This is the highest-pitched tine of a kalimba that toothed wheels pluck. It must sound D5, 587 Hz, and be trimmed by hand.

Zero is on the wooden top, under the clamp bar's axis. X runs along the tine toward its tip, Y to its left, Z up.

- The bar is 8 mm across, with its axis at Z 5.8. It presses the tine onto a steel stop at Z 0.9.
- Rods of 3 mm lie under the tine at X ±10, axes at Z 0.9.
- The next tine is 9 mm away, centre to centre.
- The plucking wheel is 24 mm over its teeth and 4 mm thick, centred on X 44.5, Y 9.6, Z 17.0. Its level shaft lies at 41° to the tine.
- A tooth lifts the tip from below, overlapping it by 0.35 mm, and must then let it drop freely. The force is up to 3.6 N.
- Fingers will touch it.
- One a year, for indoor use.

A tine has to ring and take a permanent bend under its clamp, so I use 301 spring strip, 0.91 mm thick and 4.2 mm wide, laser-cut and bent on a brake.

From the bar the strip rises at 9° over the rod, climbs at 58° to the wheel's height and ends level. Inside bend radii are 4 mm, which this hard strip bears and which fits the bar. The tail runs 14 mm back, past the rear rod. About 34 mm is free beyond the front rod. A straight strip clamped there would sound at 0.56·√(E/12ρ)·t/L² ≈ 630 Hz, near enough to file into tune.

The program draws the tine as it is bent, before it is clamped. With a V of 18°, which just fits bar and rods, it would lie on the rods without pressure, and the tooth's 3.6 N, which takes about 16 N off the front rod, would lift it there. So the V under the bar turns only 14.5° in all. The bar springs it down 0.3 mm onto the stop, and it bears on each rod with about 47 N.

This also bows the strip, which then stands about 0.7° steeper beyond the front rod than drawn. That sets the tip back 0.2 mm, and with a last leg of 6.7 mm the tooth would overlap it by only 0.2 mm. So that leg is 6.9 mm long, which restores the 0.35 mm to within 0.02 mm.

The wheel meets the tip askew. So 2 mm of the tip's width is cut parallel to the shaft, and the tooth bears on a line. The upper edge is eased at 45°, which leaves a 0.4 mm end face, so that the tip falls past the tooth. Corners are rounded to 0.6 mm for fingers.

The part in FreeCAD (millimetres):

```python
"""Tine D5, as it is bent, before it is clamped. The origin is the corner of its middle line, which the bar presses down to 1.3 above the wooden top; the axes run as in the brief."""

import math
import FreeCAD as App
import Part
from FreeCAD import Vector

BAR_D = 8
TINE_W = 4.2
TINE_T = 0.91
TINE_CORNER = 0.6
TINE_BEND = BAR_D / 2  # inside radius; spring strip bears no tighter crank
TINE_RISE = 9
TINE_PRELOAD = 3.5  # the V is bent so much flatter than fits bar and rods, so that the bar springs the tine onto them
TIP_L = 4  # the blunt end is cut parallel to the wheel's shaft, so that a tooth bears on it along a line
TIP_FACET = 2  # this tine meets its wheel askew, and only so much of its width is cut that way
TIP_LAND, TIP_EASE = 0.4, 45  # a tine that is lifted has its upper edge eased, to fall past the tooth; all edges are tumbled round
TINE_HEADING = 91
TINE_TAIL = 14
TINE_LEGS = [(23, TINE_RISE), (15.5, 58), (6.9, 0)]  # 0.2 of the last leg makes up for the clamped strip's bow, which sets the tip back
MOTOR_HEADING = 50


def leg(length, slope):
    """A straight stretch of the middle line."""
    angle = math.radians(slope)
    return Vector(length * math.cos(angle), 0, length * math.sin(angle))


def tine_corners():
    """The middle line of a tine, from its tail through the V to its tip."""
    corners = [leg(TINE_TAIL, 180 - TINE_RISE + TINE_PRELOAD), Vector(0, 0, 0)]
    for length, slope in TINE_LEGS:
        corners.append(corners[-1] + leg(length, slope))
    return corners


def tip_edge():
    """The two ends of the edge that the teeth meet, in the tip's frame: the one that is set back, then the foremost."""
    skew = (MOTOR_HEADING - TINE_HEADING) % 180 - 90
    side = math.copysign(1, skew)
    return (Vector(-TIP_FACET * math.tan(math.radians(abs(skew))), side * TINE_W / 2, 0),
            Vector(0, side * (TINE_W / 2 - TIP_FACET), 0))


def strip_side(points, offset):
    """The edges of the bent strip's upper or lower side, at an offset from its middle line."""
    normals = [(b - a).cross(Vector(0, 1, 0)).normalize() for a, b in zip(points, points[1:])]
    edges = []
    start = points[0] + normals[0] * offset
    for corner, n1, n2 in zip(points[1:-1], normals, normals[1:]):
        middle = (n1 + n2).normalize()
        radius = math.copysign(TINE_BEND + TINE_T / 2, n2.cross(n1).y)  # negative where the strip bends down
        centre = corner + middle * (radius / middle.dot(n1))
        a, b, c = [centre + n * (offset - radius) for n in (n1, middle, n2)]
        edges += [Part.makeLine(start, a), Part.Arc(a, b, c).toShape()]
        start = c
    edges.append(Part.makeLine(start, points[-1] + normals[-1] * offset))
    return edges


corners = tine_corners()
back, front = tip_edge()

# The bent strip, up to its last stretch
middle_line = corners[:-1] + [corners[-1] - leg(TIP_L, TINE_LEGS[-1][1])]
upper = strip_side(middle_line, TINE_T / 2)
lower = strip_side(middle_line, -TINE_T / 2)
tail_end, tip_end = [Part.makeLine(upper[i].Vertexes[i].Point, lower[i].Vertexes[i].Point) for i in (0, -1)]
profile = Part.Face(Part.Wire(upper + [tip_end] + lower[::-1] + [tail_end]))
profile.translate(Vector(0, -TINE_W / 2, 0))
strip = profile.extrude(Vector(0, TINE_W, 0))
tail_edges = [e for e in strip.Edges if abs(e.Length - TINE_T) < 1e-3 and e.CenterOfMass.x < 0]
strip = strip.makeFillet(TINE_CORNER, tail_edges)

# The last stretch of the strip, in the tip's frame
outline = [
    Vector(-TIP_L, -back.y, 0),
    Vector(0, -back.y, 0),
    front,
    back,
    Vector(-TIP_L, back.y, 0),
]
tip = Part.Face(Part.makePolygon(outline + outline[:1])).extrude(Vector(0, 0, TINE_T))
tip.translate(Vector(0, 0, -TINE_T / 2))
tip_edges = [e for e in tip.Edges
             if e.BoundBox.ZLength > TINE_T / 2 and e.CenterOfMass.x > TINE_CORNER - TIP_L]
tip = tip.makeFillet(TINE_CORNER, tip_edges)

# The eased upper edge
outward = (back - front).cross(Vector(0, 0, back.y))
ease = Part.makeBox(TINE_W, 2 * TINE_W, TINE_W, Vector(-TINE_W / 2, -TINE_W, 0))
ease.Placement = App.Placement(
    (back + front) * 0.5 + Vector(0, 0, TIP_LAND - TINE_T / 2),
    App.Rotation(Vector(1, 0, 0), outward) * App.Rotation(Vector(0, 1, 0), TIP_EASE),
)
tip = tip.cut(ease)
tip.translate(corners[-1])  # the last leg is level

result = strip.fuse(tip).removeSplitter()
Part.show(result)
```
